This part seats a powered hand exoskeleton, about 0.9 kg with a further 0.3 kg in the grasp, on an adult forearm 60 mm wide at the wrist and 90 mm near the elbow, with 260 mm free between. Its neighbours are shaped to an outer surface with a flat top, 6 mm wide at the front edge and widening by 1.5° a side, and shoulders of 32 mm radius that turn down through 74°. From the front edge, M3 screws hold the drive at 33, 62, 170 and 184 mm on the centreline. On the thumb side they hold a wrist bracket at 4.5 and 20.5 mm (18° round the shoulder), a block at 6 and 17 mm (42°), and a button panel at 84 and 162 mm, 7 mm below the shoulder. Two 25 mm webbing straps close under the arm, at 52 and 212 mm. A foam liner covers top and shoulders in long sessions; 20 yearly.

Twenty a year won't pay for a mould, so the shell is 2.5 mm copolyester, cut flat and then shaped hot over an arm form. It is 241 mm long, inside the 260 mm available. The flanks reach only 12 mm below the shoulder at the wrist but 41 mm at the elbow, where the arm is deeper.

Each strap goes round a bar between two 27 x 3 mm slots, so no rivet lies against the arm. The bars are 6 mm deep at the wrist and 10 mm at the elbow. The drive, block and panel screws are countersunk from the skin side, so their heads lie flush. The bracket's two holes are 4 mm, for flat-headed inserts set from inside.

Long sessions make the arm sweat, so the far flank, which the liner leaves bare, has three vents. Five more open the far shoulder over the liner, and one lies behind the panel. The thumb-side shoulder stays whole; bracket and block stand on its front end.

The model, in build123d:

```python
"""Forearm shell."""

import math
from build123d import *

PLASTIC = 2.5
M2_HOLE = 2.4
M3_HOLE = 3.4
SUNK = {2: 4.6, 3: 6.8}  # countersinks for ISO 10642: on the skin side the heads lie flush, under the liner or, for the panel's two, on the bare flank
SHELL_LENGTH, SHELL_FLAT, SHELL_TAPER = 241, 3, 1.5
SHELL_R, SHELL_ANGLE = 32, 74
FLANK_FRONT, FLANK_REAR = 12, 41
STRAP_SLOT = (27, 3)
WRIST_STRAP = dict(at=52, slots=(2.5, 11.5), edge=21, buckle=(-17, -68), tail=8)
ELBOW_STRAP = dict(at=212, slots=(16, 29), edge=41, buckle=(-25, -90), tail=59)
SPINE_FEET, FRAME_FEET = (33, 62), (170, 184)  # screws along the shell's top, into the wrist spine and into the frame's rear foot
BRACKET_SCREWS, BRACKET_ANGLE = (4.5, 20.5), 18
BLOCK_SCREWS, BLOCK_ANGLE = (6, 17), 42
SEAT_SCREWS, SEAT_DOWN = (84, 162), 7
FLANK_VENT = [(93, -3, 3), (93, -15, 3), (153, -21, 3), (153, -3, 3)]  # behind the panel and opposite it
FAR_VENTS = [[(71, -3, 3), (71, -12.8, 3), (86, -14.3, 3), (86, -3, 3)], [(160, -3, 3), (160, -21.7, 3), (191, -24.8, 3), (191, -3, 3)]]  # before and behind it on the far flank
SHOULDER_VENTS, SHOULDER_VENT, VENT_R = (20, 84, 116, 148, 180), (26, 8, 66), 11  # in the far shoulder: their middles along the arm; their length, and between which angles
FLANGED_NUT = (4, 7, 0.8)  # its body, its head and the head's height
SPINE_SCREWS = (42, 78.5)  # these join two pieces of the drive above the shell, which has no holes for them


def round_bend(line, radius, angle):
    """On the outer face of a sheet, that far round a bend which starts at line; the flange runs toward -y."""
    return line * Pos(0, 0, -radius) * Rot(angle, 0, 0) * Pos(0, 0, radius)


def spot(place, *at):
    return (place * Pos(*at)).position


FLIP = Rot(180, 0, 0)
SHOULDER = Pos(0, -SHELL_FLAT, 0) * Rot(0, 0, -SHELL_TAPER)
FLANK = round_bend(SHOULDER, SHELL_R, SHELL_ANGLE)
ON_SPINE, ON_FOOT, UNDER_SPINE = ([Pos(x, 0, 0) for x in xs] for xs in (SPINE_FEET, FRAME_FEET, SPINE_SCREWS))
AT_BRACKET = [round_bend(SHOULDER, SHELL_R, BRACKET_ANGLE) * Pos(x, 0, 0) for x in BRACKET_SCREWS]
AT_BLOCK = [round_bend(SHOULDER, SHELL_R, BLOCK_ANGLE) * Pos(x, 0, 0) for x in BLOCK_SCREWS]
AT_SEAT = [FLANK * Pos(x, -SEAT_DOWN, 0) for x in SEAT_SCREWS]
IN_SHELL = [(p * Pos(0, 0, -PLASTIC) * FLIP, 3) for p in ON_SPINE + ON_FOOT + AT_BLOCK + AT_SEAT]


def closed(edges):
    face = Face(Wire(edges))
    return face if face.normal_at().Z > 0 else -face


def outline(points):
    """A face with straight sides; a third number rounds that corner."""
    spots, ends, edges = [Vector(p[0], p[1]) for p in points], [], []
    for k, p in enumerate(points):
        a, b = (spots[k - 1] - spots[k]).normalized(), (spots[(k + 1) % len(spots)] - spots[k]).normalized()
        r, half = p[2] if len(p) > 2 else 0, math.radians(a.get_angle(b)) / 2
        ends.append((spots[k] + a * r / math.tan(half), spots[k] + b * r / math.tan(half)))
        if r:
            edges.append(Edge.make_three_point_arc(ends[k][0], spots[k] + (a + b).normalized() * (r / math.sin(half) - r), ends[k][1]))
    return closed(edges + [Edge.make_line(ends[k - 1][1], ends[k][0]) for k in range(len(ends))])


def polar(radius, angle, centre=(0, 0)):
    return centre[0] + radius * math.cos(math.radians(angle)), centre[1] + radius * math.sin(math.radians(angle))


def roll_section(radius, thickness, angle):
    """The end view of a bend that starts at the origin and turns down toward -x."""
    outer, inner = ([polar(r, 90 + angle * k / 2, (0, -radius)) for k in range(3)] for r in (radius, radius - thickness))
    return closed([Edge.make_three_point_arc(*outer), Edge.make_line(outer[2], inner[2]), Edge.make_three_point_arc(*inner[::-1]), Edge.make_line(inner[0], outer[0])])


def end_view(line, x):
    return Plane(line * Location(Plane.YZ.offset(x)))


def flat_piece(face, thickness):
    with BuildPart() as piece:
        with BuildSketch():
            add(face)
        extrude(amount=thickness)
    return piece.part


def turned(points):
    """A round piece about z, from its half section (radius, z)."""
    with BuildPart() as piece:
        with BuildSketch(Plane.XZ):
            add(outline(points))
        revolve(axis=Axis.Z)
    return piece.part


def bore(place, d, start, end):
    """A cylinder along the z of a place."""
    return place * Pos(0, 0, start) * Solid.make_cylinder(d / 2, end - start)


def clearance(d):
    return {2: M2_HOLE, 3: M3_HOLE}[d]


def sunk(screws, depth):
    """Countersunk holes through a sheet."""
    return [place * turned([(0, 0.5), (SUNK[d] / 2 + 0.5, 0.5), (clearance(d) / 2, (clearance(d) - SUNK[d]) / 2), (clearance(d) / 2, -depth - 0.5), (0, -depth - 0.5)]) for place, d in screws]


def top_strip(start, end):
    corners = [spot(SHOULDER, x, 0, 0) for x in (start, end)]
    return outline([(p.X, p.Y) for p in corners] + [(p.X, -p.Y) for p in corners[::-1]])


def flank_face():
    with BuildSketch() as flank:
        add(outline([(0, 0), (0, -FLANK_FRONT, 5), (SHELL_LENGTH, -FLANK_REAR, 7), (SHELL_LENGTH, 0)]))
        with Locations([(s["at"], -down) for s in (WRIST_STRAP, ELBOW_STRAP) for down in s["slots"]]):
            RectangleRounded(*STRAP_SLOT, 1, mode=Mode.SUBTRACT)
        add(outline(FLANK_VENT), mode=Mode.SUBTRACT)
    return flank.sketch.face()


def shoulder_vent(x):
    length, first, last = SHOULDER_VENT
    with BuildPart() as vent:
        with BuildSketch(end_view(round_bend(SHOULDER, SHELL_R, first) * Pos(0, 0, 1), x - length / 2)):
            add(roll_section(SHELL_R + 1, PLASTIC + 2, last - first))
        extrude(amount=length)
        fillet(vent.edges().filter_by(lambda e: abs(e.length - PLASTIC - 2) < 0.01), VENT_R)
    return vent.part


with BuildPart() as shell:
    with BuildSketch(end_view(SHOULDER, 0)):
        add(roll_section(SHELL_R, PLASTIC, SHELL_ANGLE))
    extrude(amount=SHELL_LENGTH)
    with BuildSketch(Plane(FLANK)):
        add(flank_face())
    extrude(amount=-PLASTIC)
    mirror(about=Plane.XZ)
    with BuildSketch():
        add(top_strip(0, SHELL_LENGTH))
    extrude(amount=-PLASTIC)
    vents = [shoulder_vent(x) for x in SHOULDER_VENTS] + [FLANK * Pos(0, 0, -PLASTIC - 1) * flat_piece(outline(corners), PLASTIC + 2) for corners in FAR_VENTS]
    add([vent.mirror(Plane.XZ) for vent in vents], mode=Mode.SUBTRACT)
    add(sunk(IN_SHELL, PLASTIC) + [bore(p, FLANGED_NUT[0], -PLASTIC - 1, 1) for p in AT_BRACKET], mode=Mode.SUBTRACT)

result = shell.part
```
